- Passes the up-and-down force of a sliding hand grip to a load cell, and nothing else.
- Datum: the two M3 threads in the underside of the cell's live end, 7 mm apart across it. The cell is 15 mm wide, and its live end is solid for 5 mm either side of the threads. A 2 mm spacer covers that solid end.
- The grip's axis is upright, 19 mm ahead of the threads. Round it runs a groove 2.2 mm high, with a neck 16 mm across and an upper rim 24 mm across. The groove's upper wall lies 2 mm below the cell's underside, level with the spacer's; its lower wall is 30 mm across.
- The grip also turns in the hand and shifts slightly sideways. The cell must not feel either.
- Force: 27 N up or down. Beyond that, other stops take over.
- Lost motion must stay small, since students feel it.
- Sweaty hands are near. 40 a year.

A loose tongue in a groove can push only up and down, so turning and side shift of the grip reach the cell only as friction. Dry, that is about 0.5 × 27 = 14 N at full force, across the direction in which the cell measures; a film of grease in the groove brings it down to about 0.15 × 27 = 4 N.

The part is a flat plate, laser-cut from 2 mm stainless 304 and tumbled. In the 2.2 mm groove that leaves 0.2 mm of play, enough to slide and hardly felt. Stainless needs no coating, which would wear off at the rubbing edge and change the fit.

It reaches 10 mm ahead of the screws. The rim begins at 7 mm and the neck at 11, so 3 mm of the tongue lies under the rim and 1 mm stays free before the neck. Behind the screws it ends after 5 mm, with the solid part of the cell.

The width is 16 mm. At the two 3.4 mm holes 9.2 mm of it remains: 27 × 10 / (9.2 × 2² / 6) = 44 MPa, well inside what 304 bears.

CAD program (FreeCAD, mm):

```python
"""Sensor tongue. The origin lies midway between its screws, on its underside, 4 mm below the cell's; x points to the grip."""

import FreeCAD as App
import Part
from FreeCAD import Vector

CELL_L = 45
CELL_W = 15
CELL_SPAN = 35
CELL_HOLES = 7
CELL_END = CELL_L - CELL_SPAN  # each solid end; a spacer of this length keeps the flexure free
TONGUE_T = 2
TONGUE_REACH = 10
CLEARANCE = {3: 3.4, 4: 4.5, 5: 5.5, 6: 6.6, 10: 11}
reach = TONGUE_REACH
thickness = TONGUE_T

width = CELL_W + 1
shim = Part.makeBox(reach + CELL_END / 2, width, thickness, Vector(-CELL_END / 2, -width / 2, 0))
corners = [e for e in shim.Edges if e.BoundBox.ZLength > thickness / 2]
shim = shim.makeFillet(1, corners)

for y in (-CELL_HOLES / 2, CELL_HOLES / 2):
    shim = shim.cut(Part.makeCylinder(CLEARANCE[3] / 2, thickness + 2, Vector(0, y, -1)))

result = shim
Part.show(result)
```
